The height of a microscope's condenser is set by a stainless steel pinion shaft, which lies in a deep hole in an aluminium block. This part is the shaft's bearing and also keeps the pinion in the hole.

Datum: the block's left face, where the hole opens.
- Hole: reamed to 8.0 mm. The 7.6 mm pinion is put in first, through the same opening.
- The pinion's shoulder runs against the bearing 24.1 mm inside the face.
- Shaft: 4.95 mm in diameter.
- An M3 tapped hole meets the bore from below, 16 mm inside the face.
- Outside, the knob's inner face is 6.0 mm from the block. A spring washer, 5.2 x 9 mm, lies against it and gives 25 N when 0.5 mm high.
- Hand speed, about a third of a turn each time; sideways load up to 63 N at the teeth.
- Greased; drips possible.
- Annual quantity: 5,000.

The pinion is thicker than its shaft, so the hole must be wide enough for the teeth, and a separate bush then fills it down to shaft size.

It is turned from 6061 aluminium. At hand speed, with grease and a third of a turn at a time, this is bearing enough for a steel shaft. The bore is reamed to 5.0 mm, which gives 0.05 mm of play. The part is anodised against drips, but its fits are masked so that the coating does not change them.

The body is 7.96 mm, a slip fit in the 8 mm hole. An M3 set screw from below holds it, so it can be taken out again to free the pinion. It reaches 24.1 mm into the block. Its inner end is the thrust face for the pinion, and the long seat supports the shaft against the load at the teeth.

A 9 mm collar stops it at the block's face. The collar stands out 5.5 mm, which leaves the 0.5 mm that the spring washer needs, and it is as wide as the washer.

The model, in build123d:

```python
"""Pinion bush. The shaft's axis is z, which points out of the hole toward the knob; the block's left face is at z = 28."""

from collections import namedtuple
from math import pi
from build123d import *

Turned = namedtuple("Turned", "outside inside threads knurl", defaults=((), (), None))
CUT = Mode.SUBTRACT
RMS = 20.32
PITCH = {1.6: 0.35, 2: 0.4, 2.5: 0.45, 3: 0.5, 4: 0.7, 5: 0.8, RMS: 0.706, 28: 1}
BUSH = Turned([(7.5, 3.9), (7.96, 4.3), (7.96, 28), (9, 28), (9, 33.5)], [(5, 3.9), (5, 33.5)])


def outline(points):
    """A face from corners (x, y), arcs (x, y on the way, x, y at the end) and tangent arcs (any label, x, y)."""
    edges = []
    for a, b in zip(points, [*points[1:], points[0]]):
        if len(b) == 4:
            edges.append(Edge.make_three_point_arc(a[-2:], b[:2], b[2:]))
        elif len(b) == 3:
            edges.append(Edge.make_tangent_arc(a[-2:], edges[-1] % 1, b[1:]))
        elif a[-2:] != b:
            edges.append(Edge.make_line(a[-2:], b))
    face = Face(Wire(edges))
    return face if face.normal_at().Z > 0 else -face


def spun(points):
    """A solid about z from an outline of (radius, z)."""
    with BuildPart() as part:
        revolve(Plane.XZ * outline(points), Axis.Z)
    return part.part


def drill_size(hole):
    if hole.kind.startswith("tap"):
        return round((hole.d - PITCH[hole.d]) * 20) / 20
    return round(hole.d - 0.2, 1) if hole.kind.startswith("ream") else hole.d


def drill_depth(hole):
    return hole.depth + (3 * PITCH[hole.d] if hole.kind == "tap blind" else 0)


def bored(holes):
    cutters = []
    for hole in holes:
        r, core, deep = hole.d / 2, drill_size(hole) / 2, drill_depth(hole)
        wall = [] if hole.kind == "sink" else [(r, hole.depth)]
        floor = [(core, hole.depth), (core, deep), (0, deep + 0.6 * core)] if hole.kind.endswith("blind") else [(0, hole.depth)]
        cutters.append(Plane(hole.at, z_dir=hole.way) * spun([(0, 0), (r, 0), *wall, *floor]))
    return cutters


shape = BUSH
holes = ()

inside = shape.inside or [(0, shape.outside[0][1]), (0, shape.outside[-1][1])]
points = [(d / 2, *rest) for d, *rest in (*shape.outside, *inside[::-1], shape.outside[0])]
with BuildPart() as part:
    with BuildSketch(Plane.XZ):
        with BuildLine():
            for a, b in zip(points, points[1:]):
                RadiusArc(a[:2], b[:2], -b[2]) if len(b) == 3 else Line(a[:2], b)
        make_face()
    revolve(axis=Axis.Z)
    if shape.knurl:
        d, z0, z1 = shape.knurl
        with BuildSketch(Plane.XY.offset(z0 - 0.3)):
            with PolarLocations(d / 2, min(round(pi * d), 120)):
                RegularPolygon(0.3, 4)
        extrude(amount=z1 - z0 + 0.6, mode=CUT)
    if holes:
        add(bored(holes), mode=CUT)

result = part.part
```
